This is the upright of a pool cleaner's caddy, between the cradle at its foot and the push handle on top. Heights are from the foot.

The cradle's ledge and the handle's shoulder are 555 mm apart. Both neighbours follow one outline, 40 mm deep: 74 wide at the front face, 106 wide 15 mm behind it, 108 at 30, 106 at 34 and 94 at the rear face. The cradle's M5 bolts cross from front to rear at x ±26, heights 20 and 83, each in a steel sleeve 8 mm across and 37 long that enters from the rear. The handle's plug fills the top 60 mm inside, with M5 bolts at x ±26, height 519.

A pull of 65 N at a grip 775 mm above the upper cradle bolts tips the caddy. It stands outdoors and gets splashed with pool water. Quantity: 5,000 a year.

A constant outline over 555 mm suits an extruded profile, sawn to length. A moulding would need a core more than half a metre long. PVC stands pool water and needs no coating.

The bending moment at the upper cradle bolts is 65 × 775 = 50 N m. With a 3 mm wall, and the bolt holes taken out, the section modulus is about 8,400 mm³, so the stress is 6 MPa. That leaves room for knocks on steps.

All six bolt positions are drilled through both walls at 5.5 mm. At the four lower ones the rear wall is opened to 7.9 mm. The 8 mm sleeves press in there and stand on the inside of the front wall, so tightening a bolt doesn't crush the hollow profile. The top needs no sleeves, because the handle's plug fills it.

The model, in build123d:

```python
"""Caddy post. Its top lies on z = 0 and its foot on z = -555, so a height from the foot is z + 555; its front faces -y."""

import math
from build123d import *

POST_L = 555
POST_WALL = 3
POST = [(37, -20), (53, -5), (54, 10), (53, 14), (47, 20)]  # half of the post's section
POST_BOLTS, CRADLE_BOLTS = (26, -36), (-472, -535)
SPACER_D = 8
SPACE = {"x": lambda u, v, w: Vector(w, u, v), "y": lambda u, v, w: Vector(u, w, v), "z": lambda u, v, w: Vector(u, v, w)}


def tan(degrees):
    return math.tan(math.radians(degrees))


def both(half):
    """The corners of a half outline, and their mirror images about u = 0."""
    return half + [(-p[0], *p[1:]) for p in half[::-1] if p[0]]


def outline(corners, axis, level, inset=0.0):
    """A closed wire through corners (u, v, radius) across an axis, drawn in by inset."""
    flat = [Vector(*c[:2]) for c in corners]
    hand = math.copysign(1, sum(a.cross(b).Z for a, b in zip(flat, flat[1:] + flat[:1])))
    turns = []
    for k, (corner, p) in enumerate(zip(corners, flat)):
        a, b = (p - flat[k - 1]).normalized(), (flat[(k + 1) % len(flat)] - p).normalized()
        p += Vector(-a.Y - b.Y, a.X + b.X) * (hand * inset / (1 + a.dot(b)))
        if len(corner) > 2 and corner[2]:
            r, half = max(corner[2] - inset * math.copysign(1, hand * a.cross(b).Z), 0.3), math.acos(a.dot(b)) / 2
            turns.append([p - a * r * math.tan(half), p + (b - a).normalized() * r * (1 / math.cos(half) - 1), p + b * r * math.tan(half)])
        else:
            turns.append([p])
    turns = [[SPACE[axis](p.X, p.Y, level) for p in turn] for turn in turns]
    edges = []
    for turn, after in zip(turns, turns[1:] + turns[:1]):
        edges += [Edge.make_three_point_arc(*turn)] if len(turn) > 1 else []
        edges += [Edge.make_line(turn[-1], after[0])] if (after[0] - turn[-1]).length > 1e-5 else []
    return Wire(edges)


def prism(corners, axis, a, b, draft=0.0, inset=0.0):
    """An outline extruded along an axis from a to b; it narrows toward b by the draft."""
    if not draft:
        return Solid.extrude(Face(outline(corners, axis, a, inset)), SPACE[axis](0, 0, b - a))
    return stack(corners, axis, [(a, inset), (b, inset + abs(b - a) * tan(draft))])


def stack(corners, axis, levels):
    """An outline carried through levels (place on the axis, inset)."""
    return Solid.make_loft([outline(corners, axis, *level) for level in levels], ruled=True)


def peg(axis, at, a, b, d, draft=0.0):
    """A round pin along an axis, d across at a; it narrows toward b by the draft."""
    foot = Plane(SPACE[axis](*at, a), z_dir=SPACE[axis](0, 0, b - a))
    return Solid.make_cone(d / 2, d / 2 - abs(b - a) * tan(draft), abs(b - a), foot) if draft else Solid.make_cylinder(d / 2, abs(b - a), foot)


SECTION = both(POST)
NECK_SEATS, SPACER_SEATS = ([(s * POST_BOLTS[0], z) for s in (1, -1) for z in levels] for levels in (POST_BOLTS[1:], CRADLE_BOLTS))
POST_HOLES = NECK_SEATS + SPACER_SEATS

with BuildPart() as post:
    add(prism(SECTION, "z", -POST_L, 0) - prism(SECTION, "z", -POST_L, 0, inset=POST_WALL))
    add([peg("y", at, -30, 30, 5.5) for at in POST_HOLES] + [peg("y", at, 0, 30, SPACER_D - 0.1) for at in SPACER_SEATS], mode=Mode.SUBTRACT)

result = post.part
```
